- Front wall of a mains supply; holds fan, mains inlet, lamp and pull handle.
- Datum: case's rear left lower corner; x right, y forward, z up. Outer face at y 185, between case walls 1 mm thick, 73.5 × 40 outside. The case's floor and top are cut out for the fan from x 31 to 70.7, open to the front; there the panel is the full 40 high.
- Fan: 40 mm square, centred x 51.2, z 20, holes on a 32 square. It blows out forward; a 12 mm test finger must not enter.
- Snap-in inlet: opening 20 wide × 27.5 high at x 18.3, z 23; flange 24 × 31.
- Spring latch, 12.2 high at z 20, passes through and moves between x 1 and 6.3.
- Lamp: 4 mm hole at x 6, z 4.2.
- Retainer for the mains cord: 4 mm hole at x 17, z 4.2.
- Case rivets, 2 mm: left y 180.2, z 32; right y 178.3, z 20; floor x 25.5, y 179.
- Handle pivots at y 189.7, z 20, its legs' inner faces 35.4 apart about the fan's centre; it pulls 100 N forward.
- 20,000 pieces yearly.

One stamping does the work of wall, fan guard and handle bracket. It is 1 mm galvanised steel from a progressive die.

The handle's ears are lanced out of the fan opening, so they cost no extra piece. Each is 13.5 wide. The handle's leg pulls 50 N at 1.35 from the ear's middle: 68 Nmm on 1.9 mm³ at the rivet hole, or 36 MPa.

The guard is a disc of 9.2 radius with four spokes 2.2 wide. The ring around it is 10.3 wide, and 10.8 at the corners of the ears' reliefs, so a 12 mm finger stays out.

Three flanges, bent back inside the case, meet the rivets. The right one is 20 high, close behind the right ear, and its hole is countersunk inside so that the rivet clears the fan.

The weak place is the web between fan opening and inlet, 4.5 wide at the left ear. It takes half the pull and needs a pull test.

The part in CadQuery (millimetres):

```python
"""Front panel."""

import math
import cadquery as cq

W, L, H = 73.5, 185, 40
T, R = 1, 0.8  # sheet, inside radius of its bends
BEND = T + R
MID = H / 2
GAP, RELIEF, CORNER = 0.2, 1, 0.5  # seams, bend reliefs, corners of the blanks
RIVET_HOLE = 2.1
RIVET_HEAD = 3.3
LEFT_RIVET = (180.2, 32)
RIGHT_RIVET = (178.3, MID)
FLOOR_RIVET = (25.5, 179)
PANEL_Y = L - T
FAN_X, FAN_S, FAN_L, FAN_PITCH = 51.2, 40, 28, 32
FAN_BACK = PANEL_Y - FAN_L
FAN_SCREW_HOLE = 4.2
GUARD_HUB, GUARD_R, GUARD_FLAT, SPOKE_W, SPOKE_AT, SPOKE_LEAN = 9.2, 19.5, 17.6, 2.2, 35, 28
EAR_ROOT, EAR_W, EAR_L = 18.4, 13.5, 7.1  # the ears are lanced from the guard, and wide enough for the pull
INLET_X = 18.3
INLET_Z = 23
INLET_CUT = (20, 27.5)
INLET_FLANGE = (24, 31, 3)
LAMP_X, RETAINER_X, LAMP_Z, LAMP_D = 6, 17, 4.2, 4
FLANGE_W, RIGHT_FLANGE_W, FLANGE_PAST = 8, 20, 3.6  # the panel's riveted flanges
LEAF_W = 12.2
LATCH_STOP = INLET_X - INLET_FLANGE[0] / 2
PIVOT_Y = 189.7


def area(u0, u1, v0, v1, r=0):
    """A rectangle of the panel's sheet between its edges."""
    sheet = cq.Workplane("XZ", origin=((u0 + u1) / 2, L, (v0 + v1) / 2)).rect(u1 - u0, v1 - v0).extrude(T)
    return sheet.edges("|Y").fillet(r) if r else sheet


def folded(plane, start, line, width):
    """A strip of sheet along its middle line, bent at its corner."""
    root, corner, tip = [cq.Vector(*point) for point in line]
    along = (root - corner).normalized() * (T / 2)
    away = (tip - corner).normalized() * (T / 2)
    inner, outer = corner + along + away, corner - along - away
    base = cq.Workplane(plane).workplane(offset=start)
    strip = (
        base.polyline([root + away, inner, tip + along, tip - along, outer, root - away])
        .close()
        .extrude(width)
    )
    for bend, radius in ((outer, R + T), (inner, R)):
        middle = base.plane.toWorldCoords(bend + cq.Vector(0, 0, width / 2))
        strip = strip.edges(cq.selectors.NearestToPointSelector(middle.toTuple())).fillet(radius)
    return strip


FAN_HOLES = [(FAN_X + u * FAN_PITCH / 2, MID + v * FAN_PITCH / 2) for u in (-1, 1) for v in (-1, 1)]
FAN_ROOM = (FAN_X - FAN_S / 2 - GAP, W - BEND - T, FAN_BACK - 2 * GAP, L + 2)  # the fan's cut-out in the case's floor and top, in x and y; the panel fills its front end

face = L - T / 2

# hub and spokes of the fan guard
fan = cq.Workplane("XZ", origin=(FAN_X, L, MID))
hub = fan.transformed(rotate=(0, 0, -SPOKE_AT))
spoke = (
    hub.transformed(offset=(GUARD_HUB, 0, 0), rotate=(0, 0, -SPOKE_LEAN))
    .rect(2 * GUARD_R - 14, SPOKE_W)
    .extrude(T)
)
spokes = hub.circle(GUARD_HUB).extrude(T)
for angle in (0, 90, 180, 270):
    spokes = spokes.union(spoke.rotate((FAN_X, 0, MID), (FAN_X, 1, MID), angle))

openings = (
    fan.circle(GUARD_R)
    .extrude(T)
    .intersect(fan.rect(2 * EAR_ROOT, 2 * GUARD_FLAT).extrude(T))
    .cut(spokes)
)
openings = (
    openings.edges("|Y")
    .filter(lambda e: math.hypot(e.Center().x - FAN_X, e.Center().z - MID) < GUARD_HUB + 0.1)
    .fillet(1)
)
openings = openings.union(
    fan.pushPoints([(-EAR_ROOT + 1.5, 0), (EAR_ROOT - 1.5, 0)]).rect(3, EAR_W + 2 * RELIEF).extrude(T)
)

front = cq.Workplane("XZ", origin=(0, L, 0))
panel = (
    area(T + 0.05, W - T - 0.05, T + 0.05, H - T - 0.05, 1)
    .union(area(FAN_ROOM[0] + GAP, FAN_ROOM[1] - GAP, 0, H, CORNER))
    .cut(openings)
    .cut(front.pushPoints(FAN_HOLES).circle(FAN_SCREW_HOLE / 2).extrude(T))
    .cut(
        area(
            INLET_X - INLET_CUT[0] / 2,
            INLET_X + INLET_CUT[0] / 2,
            INLET_Z - INLET_CUT[1] / 2,
            INLET_Z + INLET_CUT[1] / 2,
            1.5,
        )
    )
    .cut(front.pushPoints([(LAMP_X, LAMP_Z), (RETAINER_X, LAMP_Z)]).circle(LAMP_D / 2).extrude(T))
    .cut(area(-1, LATCH_STOP, MID - LEAF_W / 2 - 0.5, MID + LEAF_W / 2 + 0.5, CORNER))
)

# reliefs at the flanges
reach, half = T + BEND + CORNER, FLANGE_W / 2 + RELIEF
panel = (
    panel.cut(area(0, reach, MID, LEFT_RIVET[1] + half))
    .cut(area(W - T - BEND, W, MID - RIGHT_FLANGE_W / 2 - RELIEF, MID + RIGHT_FLANGE_W / 2 + RELIEF))
    .cut(area(FLOOR_RIVET[0] - half, FLOOR_RIVET[0] + half, 0, reach))
)

for (y, z), x, root, width in (
    (LEFT_RIVET, 1.5 * T, 4, FLANGE_W),
    (RIGHT_RIVET, W - 1.5 * T, W - 3, RIGHT_FLANGE_W),
):
    panel = panel.union(folded("XY", z - width / 2, [(root, face), (x, face), (x, y - FLANGE_PAST)], width))
panel = panel.union(
    folded(
        "YZ",
        FLOOR_RIVET[0] - FLANGE_W / 2,
        [(face, 4), (face, 1.5 * T), (FLOOR_RIVET[1] - FLANGE_PAST, 1.5 * T)],
        FLANGE_W,
    )
)

# rivet holes, the right one countersunk from inside
panel = panel.cut(cq.Workplane("YZ").pushPoints([LEFT_RIVET]).circle(RIVET_HOLE / 2).extrude(2 * T))
panel = panel.cut(cq.Workplane("XY").pushPoints([FLOOR_RIVET]).circle(RIVET_HOLE / 2).extrude(2 * T))
panel = (
    panel.copyWorkplane(cq.Workplane("ZY", origin=(W - 2 * T, 0, 0)))
    .pushPoints([(RIGHT_RIVET[1], RIGHT_RIVET[0])])
    .cskHole(RIVET_HOLE, RIVET_HEAD, 90, depth=2 * T)
)

# ears for the handle
for side in (-1, 1):
    x = FAN_X + side * (EAR_ROOT - R - T / 2)
    panel = panel.union(
        folded("XY", MID - EAR_W / 2, [(FAN_X + side * (EAR_ROOT + 0.6), face), (x, face), (x, L + EAR_L)], EAR_W)
    )
panel = panel.edges("|X").edges(">Y").fillet(3)
panel = panel.cut(cq.Workplane("YZ").pushPoints([(PIVOT_Y, MID)]).circle(RIVET_HOLE / 2).extrude(W))

result = panel
```
